Upper shell and back wall of a round 4 kg robot vacuum. x runs to the rear and y to the right from its centre, heights from the floor, all in mm.
- Fixed from below to six posts, tops at 60: (−86, ±124), (56, ±141), (152, ±52).
- The rear half closes over a base wall of radius 172.4, down to about 19. That wall reaches up to 72 in places, with 0.6° of draft. In front the base wall ends at 49, where the cover meets it.
- In front a bumper slides back 3. Its inside is at radius 169.4 at height 76, its top rim reaches in to 160.5, and its skids run at 76.3.
- Openings: 60 mm turning head at (−71, 0); bin 124 wide (127.6 over its catches at x = 46), x 20.5 to 84, lifted out upward; back window 124 × 19.5 at height 62; water port 70 × 11.5 at 42.
- Air from a 280 mm² outlet leaves at the right rear.
- The lidar hangs under the roof and its 80 mm cap stands on top, on three shared screws 36 from the head's axis.
- Also fixed under the roof: start button 11 × 46 at (−127, 0), power switch at (2, 40) and dock sensor at (162, ±13).
- Behind the bumper the skirt makes way for the obstacle sensor (y ±28, at the front), the wall sensor (x −48 to −16, on the right) and the side brush's drive at (−115.5, −107).
- A lid 108 × 232, 1.4 thick at the rim and 2.2 in the middle, x from −14, lies flush on four 6 mm magnets.
- People lift the robot by it: 40 N.
- 200,000 a year.

The cover is seen, knocked and lifted, so it is PC-ABS, injection moulded in one piece with side walls of 2.6 mm and 1° of draft. Six bosses hang from the roof to the posts. The screws come from below and stay out of sight, and lifting, shared evenly, loads each with under 7 N.

The rear wall is too tight over a base wall with 0.6° of draft. It has 0.4 mm of room at the base wall's foot, but leans in faster, and at height 72 under 0.1 mm is left, less than two mouldings of this size vary. The base wall's designer is therefore asked to give its outside 1° of draft too, before the moulds are made. That takes 0.34 mm off its radius at height 72 and keeps the 0.4 mm all the way up, and the cover keeps its even wall.

The front steps in for the bumper. Its skirt has radius 167 about a point 3.5 mm behind the centre, which leaves about 3 mm at the front when the bumper is fully pushed. The crown, radius 156, keeps 1.5 mm from the moving rim, and the ledge at 76 lies 0.3 mm under the skids.

A recess 1.5 mm deep, and 2.2 mm in the middle, sinks the lid flush, with pockets for the magnets. Eight slots of 28 × 2.4 mm give the exhaust about 530 mm², nearly twice the outlet. Back window and water port share one slide in the mould; the slots need a second.

The part in build123d (millimetres):

```python
"""Top cover."""

from math import acos, atan2, cos, degrees, dist, radians, sin, tan
from build123d import *

def polar(radius, angle, centre=(0, 0)):
    return (centre[0] + radius * cos(radians(angle)), centre[1] + radius * sin(radians(angle)))


def bearing_to(a, b):
    return degrees(atan2(b[1] - a[1], b[0] - a[0]))


def turned(point, angle, origin):
    """A module's point in the robot's plan."""
    return polar(dist(point, (0, 0)), bearing_to((0, 0), point) + angle, origin)


def both(*points):
    return [(x, side * y) for x, y in points for side in SIDES]


SIDES = LEFT, RIGHT = -1, 1
CUT, KEEP = Mode.SUBTRACT, Mode.INTERSECT
WALL = 2
SHELL = 2.6
DRAFT = 1
FINE_DRAFT = 0.6
PILOT = 2.05
CLEAR = 3
BOSS = 6.2
LIP_R = 176.5
REAR_R = 175.5
FRONT_R = 167
CROWN_R = 156
FRONT = (3.5, 0)  # centre of the front skirt, set back to leave room for the bumper's travel
SKIRT = 19
SEAM = 49
LEDGE = 76
CEILING = 75.3
TOP = 78.5
REAR_START = 3
DECK_R = 172.5
TOWERS, TOWER_TOP = both((-86, 124), (56, 141), (152, 52)), 60
LID, LID_R, LID_STEP = (-14, 94, -116, 116), 24, 77.1
LID_PAD, LID_SEAT, LID_MAGNETS = (*LID[:2], -78, 78), 76.3, both((-3, 64), (76, 66))  # its thicker middle
POWER_SWITCH = (2, 40)
BUTTON_X, BUTTON_SIZE, BUTTON_FOOT, BUTTON_SCREWS = -127, (11, 46), 69.5, [(-127, 36), (-127, 44)]
REAR_WINDOW, REFILL_PORT = (-62, 62, 52.5, 72), (-35, 35, 36.5, 48)
VENT_X, VENT_H, VENT_SLOT = (96, 124), range(32, 70, 5), 2.4  # in the right rear wall
WALL_SEAM = 34.5
BRUSH = (-115.5, -107)
LIDAR = (-71, 0)
CAP_R = 40
HEAD_R = 30
CAP_POSTS = [polar(36, a) for a in (0, 127, -127)]
BIN_X = (20.5, 84)
BIN_HALF = (62, 44)
BIN_R = 6
BIN_LATCH = (46, 63.6)
DOCK_SENSOR_SCREWS, DOCK_SENSOR_H = both((162, 13)), 70


def hull(*circles, grow=0):
    """The outline stretched round these circles (x, y, r)."""
    discs = [((x, y), r + grow) for x, y, r in circles]
    here, angle, edges = max(discs, key=lambda d: d[0][0] + d[1] - d[0][1] * 1e-6), 0, []
    while True:
        leaves = [((bearing_to(here[0], c) - degrees(acos((here[1] - r) / dist(here[0], c))) - angle + 1e-6) % 360 - 1e-6, (c, r)) for c, r in discs if dist(here[0], c) > abs(here[1] - r)]
        turn, to = min(leaves)
        end = min(angle + turn, 360)
        if end - angle > 1e-4:
            edges.append(Edge.make_three_point_arc(*(polar(here[1], a, here[0]) for a in (angle, (angle + end) / 2, end))))
        if end > 360 - 1e-4:
            return Sketch([Face(Wire(edges))])
        edges.append(Edge.make_line(polar(here[1], end, here[0]), polar(to[1], end, to[0])))
        here, angle = to, end


def rect(x0, x1, y0, y1, r=0, grow=0):
    with BuildSketch() as s:
        with Locations(((x0 + x1) / 2, (y0 + y1) / 2)):
            size = abs(x1 - x0) + 2 * grow, abs(y1 - y0) + 2 * grow
            RectangleRounded(*size, r + grow) if r else Rectangle(*size)
    return s.sketch


def discs(points, d):
    with BuildSketch() as s:
        with Locations(*points):
            Circle(d / 2)
    return s.sketch


def disc(d, centre=(0, 0)):
    return discs([centre], d)


def outline(*points, rounded=None):
    """A polygon; rounded is {corner's index: radius}."""
    with BuildSketch() as s:
        area = sum(a[0] * b[1] - a[1] * b[0] for a, b in zip(points, [*points[1:], points[0]]))
        Polygon(*(points if area > 0 else points[::-1]), align=None)
        for k, r in (rounded or {}).items():
            fillet(s.vertices().sort_by_distance((*points[k], 0))[0], r)
    return s.sketch


def sector(r0, r1, a0, a1, centre=(0, 0)):
    with BuildSketch() as s:
        with BuildLine():
            for r in (r1, r0):
                ThreePointArc(*(polar(r, a, centre) for a in (a0, (a0 + a1) / 2, a1)))
            for a in (a0, a1):
                Line(polar(r0, a, centre), polar(r1, a, centre))
        make_face()
    return s.sketch if s.face().normal_at().Z > 0 else Sketch([-s.face()])


ALONG_X = Plane.YZ  # sketch (y, h), rises along x
ALONG_Y = Plane.XZ  # sketch (x, h), rises toward the left


def drafted(sketch, z0, z1, draft=DRAFT, on=Plane.XY):
    """The sketch, true to size at z0, extruded to z1 and narrowing on the way."""
    way = on.z_dir * (1 if z1 > z0 else -1)
    prisms = extrude(on.offset(z0) * sketch, abs(z1 - z0), dir=way, mode=Mode.PRIVATE).solids()
    neutral = Plane(on.offset(z0).origin, z_dir=way)
    return [p.draft([f for f in p.faces() if abs(f.normal_at().dot(way)) < 0.5], neutral, draft) if draft else p for p in prisms]


def rise(sketch, z0, z1, draft=DRAFT, on=Plane.XY, mode=Mode.ADD):
    add(drafted(sketch, z0, z1, draft, on), mode=mode)


def sink(sketch, z0, z1, draft=DRAFT, on=Plane.XY):
    """A pocket with its mouth at z0."""
    rise(sketch, z0, z1, draft, on, CUT)


def pierce(sketch, z0, z1, on=Plane.XY):
    rise(sketch, z0, z1, 0, on, CUT)


def spin(profile, centre=(0, 0), mode=Mode.ADD):
    """A profile (r, z) revolved about an upright axis."""
    revolve(Pos(*centre) * (Plane.XZ * profile), Axis((*centre, 0), (0, 0, 1)), mode=mode)


def bosses(points, foot, top, depth=None, d=BOSS):
    """Screw bosses, cored to their foot."""
    rise(discs(points, d + 0.02 * abs(top - foot)), foot, top, FINE_DRAFT)
    pilots(points, top, top + (depth or abs(top - foot)) * (1 if foot > top else -1))


def pilots(points, mouth, end, on=Plane.XY):
    sink(discs(points, PILOT), mouth, end, FINE_DRAFT, on)


BIN_CORNERS = [(x, y, BIN_R) for x, y in both((BIN_X[0] + BIN_R, BIN_HALF[0] - BIN_R), (54, BIN_HALF[0] - BIN_R), (BIN_X[1] - BIN_R, BIN_HALF[1] - BIN_R))]


def bin_plan(grow=0):
    return hull(*BIN_CORNERS, grow=grow)


def sided(sketch):
    """A sketch of the right side, and its twin on the left."""
    return sketch + Sketch([-f if f.normal_at().Z < 0 else f for f in sketch.mirror(Plane.XZ).faces()])


def rear_half(radius, start, corner=0):
    with BuildSketch() as s:
        Circle(radius)
        add(rect(start, 200, -200, 200), mode=KEEP)
        if corner:
            fillet(s.vertices().group_by(Axis.X)[0], corner)
    return s.sketch


def rear_openings():
    return rect(*REAR_WINDOW, 1.5) + rect(*REFILL_PORT, 4)


def vents():
    return Sketch() + [rect(*VENT_X, h - VENT_SLOT / 2, h + VENT_SLOT / 2, 1) for h in VENT_H]


def button_plan(grow=0):
    r, reach = BUTTON_SIZE[0] / 2, (BUTTON_SIZE[1] - BUTTON_SIZE[0]) / 2
    return hull((BUTTON_X, -reach, r), (BUTTON_X, reach, r), grow=grow)


def wall_layer(radius, foot, lean, outer, inner):
    """Keeps what lies between two depths under a leaning round wall."""
    r = lambda h, depth: radius - depth - (h - foot) * tan(radians(lean))
    spin(outline((r(foot, outer), foot), (r(TOP, outer), TOP), (r(TOP, inner), TOP), (r(foot, inner), foot)), mode=KEEP)


REAR_WALL = (REAR_R, SKIRT, DRAFT)

with BuildPart() as openings:
    rise(rear_openings(), 130, 180, 0, ALONG_X)
    rise(vents(), -100, -180, 0, ALONG_Y)
    wall_layer(*REAR_WALL, -1, SHELL + 1)
with BuildPart() as seams:
    rise(sided(sector(DECK_R, LIP_R, WALL_SEAM - 0.15, WALL_SEAM + 0.15)), SKIRT, TOP, 0)
    wall_layer(*REAR_WALL, -1, 0.25)
posts = [turned(q, 0, LIDAR) for q in CAP_POSTS]
with BuildPart() as p:
    # rear wall and deck; in front, a ledge and a skirt under the bumper
    rise(rear_half(REAR_R, REAR_START, 3.5), SKIRT, TOP)
    fillet(p.edges().group_by(Axis.Z)[-1], 2)
    rise(disc(2 * FRONT_R, FRONT), SEAM, LEDGE)
    rise(disc(2 * CROWN_R), LEDGE - 1, TOP)
    sink(rear_half(REAR_R - SHELL, REAR_START + SHELL, 1.5), SKIRT, CEILING)
    sink(disc(2 * (FRONT_R - SHELL), FRONT), SEAM, LEDGE - WALL)
    sink(disc(2 * (CROWN_R - SHELL)), LEDGE - WALL - 1, CEILING)
    sink(disc(2 * FRONT_R + 2.2, FRONT) & rect(-200, REAR_START + 6, -200, 200), SKIRT - 1, SEAM)
    # gaps in the skirt: obstacle sensor, wall sensor, side-brush drive
    sink(rect(-180, -150, -32, 32) + rect(-54, -4, 150, 172) + Pos(*BRUSH) * Rot(Z=38) * rect(-22, 10, -20, 34), SEAM - 1, LEDGE - WALL - 0.5, 3)
    # the lid's recess, the bin's opening and the power switch
    rise(rect(*LID_PAD, 12, 2.2), CEILING + 0.5, LID_SEAT - WALL, 0)
    pierce(rect(*LID_PAD, 12, 0.3), LID_SEAT, TOP)
    pierce(rect(*LID, LID_R, 0.3), LID_STEP - 0.1, TOP)
    pierce(bin_plan(1) + rect(BIN_LATCH[0] - 8.5, BIN_LATCH[0] + 8.5, -BIN_HALF[0] - 2.5, BIN_HALF[0] + 2.5, 1) + Pos(*POWER_SWITCH) * rect(-2.2, 2.2, -4.5, 4.5), LID_SEAT - WALL, TOP)
    rise(discs(LID_MAGNETS, 9), LID_SEAT - WALL, LID_SEAT - 3.2, 0)
    pierce(discs(LID_MAGNETS, 6.1), LID_SEAT, LID_SEAT - 2)
    bosses([(POWER_SWITCH[0], POWER_SWITCH[1] + 12)], LID_SEAT - WALL, LID_SEAT - 7, 5.8)
    # turret and button
    sink(disc(2 * HEAD_R + 3, LIDAR) + discs(posts, CLEAR) + button_plan(0.3), CEILING, TOP, FINE_DRAFT)
    rise(disc(2 * CAP_R + 6, LIDAR) - disc(2 * CAP_R + 2, LIDAR), TOP, TOP + 0.5, 30)
    rise(discs(posts, 8.8), TOP, TOP + 4, 4)  # sockets for the feet of the lidar cap's posts
    sink(discs(posts, BOSS + 0.15), TOP + 4, TOP, FINE_DRAFT)
    bosses(BUTTON_SCREWS, CEILING, BUTTON_FOOT + 1.2, 6.3)
    bosses(TOWERS, CEILING, TOWER_TOP)
    bosses(DOCK_SENSOR_SCREWS, CEILING, DOCK_SENSOR_H, 5.8)
    # rear wall: contact window, refill port, exhaust slots and seams
    add(openings.part, mode=CUT)
    add(seams.part, mode=CUT)

result = p.part
```
